A tension spring pulls down the tail of a printing machine's swing arm and so helps the motor to lift the screen. Its upper end hooks on a pin, which needs a fixing point under the arm.

- Arm: a mild steel bed welded between two side plates. Their flush underside is 32 mm above the pin's axis. The seam between the bed and the plate on the spring's side runs 5.5 mm inward of the shoulder's seat.
- Pin: M10 stud 12 mm long, with a shoulder of 20 mm diameter, screwed in sideways.
- The shoulder's seat lies 18.8 mm from the spring's middle plane.
- Pull: 2.7 N/mm stretched by 122 mm is 330 N with the arm shut. With the spring's initial tension, allow 400 N, almost square to the bed.
- The load rises and falls in each of 900 cycles an hour.
- Needed: 200 a year.

The spring hangs beside its fixing point, so its pull bends the lug sideways as well as stretching it. The lever to the middle of a 12.7 mm plate is 18.8 + 6.35 = 25 mm, which makes 400 N x 25 mm = 10 N m. At the threaded hole, the weakest section, that is about 14 N/mm², low enough for a load that returns in every cycle.

The 12.7 mm thickness also takes the whole 12 mm stud. The outline widens from 28 mm at the foot to 60 mm at the bed, where the weld needs length. The foot ends 14 mm below the pin's axis, so the 20 mm shoulder has a full seat.

I laser cut it from S235 and weld it across the seam, to the bed on one face and to the side plate on the other. Any weld bead on the seam is ground flush there first. The M10 thread is cut after welding, when heat and spatter can no longer spoil it. The lug is then painted with the arm, with the thread masked.

The model, in OpenSCAD:

```openscad
// Spring lug.

$fn = 96;

PLATE_13 = 12.7;
ARM_LOW = 67;
SPRING_PIN = [270, 35];

pin_z = SPRING_PIN[1];
thread = 10;
t = PLATE_13;

high = ARM_LOW - pin_z;
top = 30;             // half width at the top
low = 1.4 * thread;   // half width at the foot, and its depth below the hole

// The lug's outline, y and z, with its two lower corners rounded.
module outline() {
    slope = atan2(high + low, top - low);
    round_y = low - thread * tan(slope / 2);

    hull() {
        polygon([[-top, high], [0, 0], [top, high]]);
        for (side = [-1, 1])
            translate([side * round_y, thread - low])
                circle(r = thread);
    }
}

translate([-t, 0, 0])
    rotate([90, 0, 90])
        linear_extrude(t)
            difference() {
                outline();
                circle(d = thread);
            }
```
